The housing of a vacuum seed meter feeds seed to a turning disc and guides single seeds into a tube. Datum: the disc's axis, x rearward, y up, z toward the cover.

- Disc: 198 diameter, z = 11 to 14, holes on a 164 circle.
- Cover: closes the front at z = 16.2, removed by hand; it brings the vacuum.
- Motor: behind, 22 pilot, two M4 screws on a 32 circle, 10 N m peak.
- Deck above: underside at y = 124, with a 50 x 32 seed opening at x = -65, z = -20, and three screws, at x = -107 and -23, z = 9.5, and at x = -65, z = -49. A 1.5 mm sliding gate must shut it.
- Seed tube below: 18 bore, mouth at x = 80, y = -107.

Side plates stand at z = ±62. Air must enter freely, leftover seed must drain, and double seeds must be knocked off. Dusty, treated seed. 20 a year.

Chute, seed pool, outlet and air slots lie inside one another, and 20 a year don't pay for a mould. The housing is printed in PA12 powder, in one piece with 4 mm outer walls.

Seed falls through a 50 x 32 chute that ends low, at y = -20, so the pool can't rise over the wall beside the outlet. Four lobes at the top reach toward the hole circle and push off doubles. Behind the wall the outlet narrows smoothly to 17 mm, just under the tube's 18, so no ledge catches a seed.

Eighteen slots of 3 mm in the back let air in; otherwise it would be drawn up the seed tube. A 30 mm spout at x = -72 drains the pool. The round bore alone wouldn't empty into it: the spout's rear edge would lie at y = -82 and the pool's lowest point at y = -100, and at least 65 cm3 of seed would stay behind. So the pool has a floor of its own, part of a cone round the spout, which falls at 35° from y = 11 at the wall to y = -71 at the spout's edge. The creases where it meets the bore fall at 28° or more, and seed slides on plastic at some 20°. Like the wall, the floor ends at z = 10.4, clear of the disc, whose holes come out from behind it at y = -61 and still climb 30 mm through the seed. It is about 4 mm thick, and the hollow under it is open toward the disc, so that the loose powder comes out after printing.

The top flange has a slot for the gate with a pocket for a felt pad, and holes for the deck's three screws. Two hooks and two lugs with threaded inserts hold the cover, so two hand screws free it.

The model, in build123d:

```python
"""Meter housing. The chute ends low, so the pool stays under the wall's top. Lobes knock off doubles, and behind the wall the outlet narrows to the tube without a ledge."""

import math
from build123d import *

CLEAR = {3: 3.4, 4: 4.5, 5: 5.5, 6: 6.6, 8: 9, 10: 11, 12: 13.5, 16: 17.5}
INSERT = (6, 8)
DECK_Z = 274
METER = (140, 150)
METER_R = 100
METER_WALL = 4
SEED_CIRCLE = 164
DISC_Z = (11, 14)
METER_BACK, METER_FRONT, METER_INLET, METER_OUTLET, METER_FLANGE = -40, 16.2, -65, 80, 100
METER_HOOKS, METER_LATCHES = [(108, 150), (108, 210)], [(114, 42), (114, -20)]  # radius and angle of the cover's lugs
LOUVRES, LOUVRE, LOUVRE_PITCH, LOUVRE_FOOT = 18, 3, 5, (-31, 26)  # 2,700 mm2 let the air in, so that under 3 m/s rises in the seed tube
GATE_Z = (-42, 2)
GATE_T = 1.5
GATE_FELT = (-111, -95)
DRAIN = 30
DRAIN_AT = (-72, -14)
POOL = (-72, 13)  # heights at which the pool's floor ends, 1 mm inside the spout's bore and 3.5 mm inside the wall: it falls at 35 degrees
CHUTE, CHUTE_Z, CHUTE_END, SINGULATOR = 50, (-36, -4), -20, (60, 74, 88, 102)
FELT = 3
SEED_TUBE = 22
SEED_TUBE_WALL = 2
METER_SCREWS = [(METER_INLET - 42, -9.5), (METER_INLET + 42, -9.5), (METER_INLET, 49)]  # (x, -z) from the disc's axis, on both sides of the gate


def polar(radius, degrees, centre=(0, 0)):
    return centre[0] + radius * math.cos(math.radians(degrees)), centre[1] + radius * math.sin(math.radians(degrees))


def circle_of(diameter, count, start=0):
    return [polar(diameter / 2, start + 360 * k / count) for k in range(count)]


def rod(d, start, end, at=(0, 0), on=Plane.XY, mode=Mode.ADD):
    with BuildSketch(on.offset(start)) as sketch:
        with Locations(at):
            Circle(d / 2)
    extrude(sketch.sketch, end - start, mode=mode)


def drill(d, points, start=-400, end=400, on=Plane.XY):
    with BuildSketch(on.offset(start)) as sketch:
        with Locations(*points):
            Circle(d / 2)
    extrude(sketch.sketch, end - start, mode=Mode.SUBTRACT)


def block(x, y, z, radius=0, mode=Mode.ADD):
    """A block between two values on each axis, its upright edges rounded."""
    with BuildSketch(Plane.XY.offset(z[0])) as sketch:
        with Locations((sum(x) / 2, sum(y) / 2)):
            RectangleRounded(x[1] - x[0], y[1] - y[0], radius) if radius else Rectangle(x[1] - x[0], y[1] - y[0])
    extrude(sketch.sketch, z[1] - z[0], mode=mode)


def outline(points, radius=0):
    """A face through corners (x, y) or (x, y, its own radius)."""
    with BuildSketch() as sketch:
        Polygon(*[p[:2] for p in points], align=None)
        for p in points:
            if r := p[2] if len(p) > 2 else radius:
                fillet(sketch.vertices().sort_by_distance((*p[:2], 0))[0], r)
    return sketch.sketch


def tangents(a, ra, b, rb):
    """Where the tangent on the left of the way from circle a to circle b touches each."""
    angle = math.degrees(math.atan2(b[1] - a[1], b[0] - a[0]) + math.acos((ra - rb) / math.dist(a, b)))
    return polar(ra, angle, a), polar(rb, angle, b)


def link(a, ra, b, rb):
    """A face round two circles."""
    (p, q), (r, s) = tangents(a, ra, b, rb), tangents(b, rb, a, ra)
    way = math.degrees(math.atan2(b[1] - a[1], b[0] - a[0]))
    with BuildSketch() as sketch:
        with BuildLine():
            Line(s, r)
            ThreePointArc(r, polar(rb, way, b), q)
            Line(q, p)
            ThreePointArc(p, polar(-ra, way, a), s)
        make_face()
    return sketch.sketch


def lug(radius, angle):
    return link(polar(METER_R - 2, angle), 10, polar(radius, angle), 7.5)


GATE_Y = DECK_Z - METER[1] - 0.1 - GATE_T
GATE_FELT_Y = GATE_Y - 0.75 * FELT

r, outer, deck, floor, wall = METER_R, METER_R + METER_WALL, DECK_Z - METER[1], METER_BACK + METER_WALL, METER_OUTLET - 16
flange, slide = (METER_INLET - METER_FLANGE / 2, METER_INLET + METER_FLANGE / 2), deck - 2
with BuildPart() as part:
    rod(2 * outer, METER_BACK, METER_FRONT)
    block((METER_INLET - 29, METER_INLET + 29), (0, deck), (METER_BACK, METER_FRONT))
    block(flange, (deck - 22, deck), (GATE_Z[0] - 14, METER_FRONT))
    block((wall - 4, outer), (-outer - 2, 0), (METER_BACK, METER_FRONT))
    rod(DRAIN + 6, -outer - 2, -45, DRAIN_AT[::-1], Plane.ZX)
    for at in METER_LATCHES:
        extrude(Plane.XY.offset(METER_FRONT) * lug(*at), 18, dir=(0, 0, -1))
    for x, y in (polar(*at) for at in METER_HOOKS):
        block((x - 13, x + 16), (y - 10, y + 10), (METER_FRONT - 18, METER_FRONT))
        block((x - 13, x), (y - 10, y + 10), (METER_FRONT, METER_FRONT + 7))
        block((x - 7.8, x), (y - 10, y + 10), (METER_FRONT, METER_FRONT + 3.2), mode=Mode.SUBTRACT)
    with BuildSketch(Plane.XY.offset(floor)):
        Circle(r)
        with Locations(*[polar(r + 1, angle) for angle in SINGULATOR]):
            Circle(r + 1 - SEED_CIRCLE / 2 - 3, mode=Mode.SUBTRACT)
    extrude(amount=METER_FRONT - floor, mode=Mode.SUBTRACT)
    rod(2 * r, DISC_Z[0] - 0.6, METER_FRONT, mode=Mode.SUBTRACT)
    block((METER_INLET - 35, METER_INLET + CHUTE / 2 + 4), (CHUTE_END, 25), (floor, CHUTE_Z[1] + 3))
    block((METER_INLET - 29, METER_INLET + CHUTE / 2 + 4), (0, deck - 5), (floor, CHUTE_Z[1] + 3))
    block((METER_INLET - CHUTE / 2, METER_INLET + CHUTE / 2), (CHUTE_END, deck), CHUTE_Z, mode=Mode.SUBTRACT)
    edge, end, (low, high) = DRAIN_AT[0] + DRAIN / 2, wall - 0.5, POOL
    with BuildPart():  # the pool's floor, part of a cone round the spout; like the wall, it ends clear of the disc
        revolve(Plane.XY.offset(DRAIN_AT[1]) * outline([(edge - 1, -outer), (edge + 3, -outer), (edge + 3, low - 3), (end, high - 5), (end, high), (edge - 1, low)]), Axis((DRAIN_AT[0], 0, DRAIN_AT[1]), (0, 1, 0)))
        rod(2 * r + 2, floor - 1, DISC_Z[0] - 0.6, mode=Mode.INTERSECT)
    drill(DRAIN, [DRAIN_AT[::-1]], -outer - 2, -45, Plane.ZX)
    block((wall - 2, r + 0.5), (-82, 22), (floor, -9))
    block((wall - 4, wall), (-81, 25), (floor, DISC_Z[0] - 0.6))
    for y, far in ((20, r), (-40, r), (-78, r - 6)):  # it reaches 1 mm behind the disc's face
        with BuildSketch(Plane.ZX.offset(y)):
            Polygon((-9, wall), (DISC_Z[0] + 1, wall), (DISC_Z[0] + 1, far), (-9, far), align=None)
    with BuildSketch(Plane.ZX.offset(-outer - 2)):
        with Locations((0, METER_OUTLET)):
            Circle(SEED_TUBE / 2 - SEED_TUBE_WALL - 0.5)
    loft(ruled=True, mode=Mode.SUBTRACT)
    with BuildSketch():
        with Locations(*[(LOUVRE_FOOT[0] + k * LOUVRE_PITCH, LOUVRE_FOOT[1]) for k in range(LOUVRES)]):
            Rectangle(LOUVRE, r, align=Align.MIN)
        Circle(SEED_CIRCLE / 2, mode=Mode.INTERSECT)
    extrude(amount=METER_BACK, mode=Mode.SUBTRACT)
    extrude(Plane.XY.offset(GATE_Z[0] - 0.3) * outline([(flange[0], slide - 2), (flange[0] + 2, slide), (flange[1] - 2, slide), (flange[1], slide - 2), (flange[1], deck), (flange[0], deck)]), GATE_Z[1] - GATE_Z[0] + 0.6, mode=Mode.SUBTRACT)
    block(GATE_FELT, (GATE_FELT_Y, deck), GATE_Z, mode=Mode.SUBTRACT)
    drill(22.5, [(0, 0)], METER_BACK, floor)
    drill(CLEAR[4], circle_of(32, 2), METER_BACK, floor)
    drill(INSERT[0], [polar(*at) for at in METER_LATCHES], METER_FRONT - INSERT[1])
    drill(CLEAR[5], [polar(*at) for at in METER_LATCHES], METER_FRONT - 12)
    drill(3.7, [(-y, x) for x, y in METER_SCREWS], deck - 20, deck, Plane.ZX)

result = part.part
```
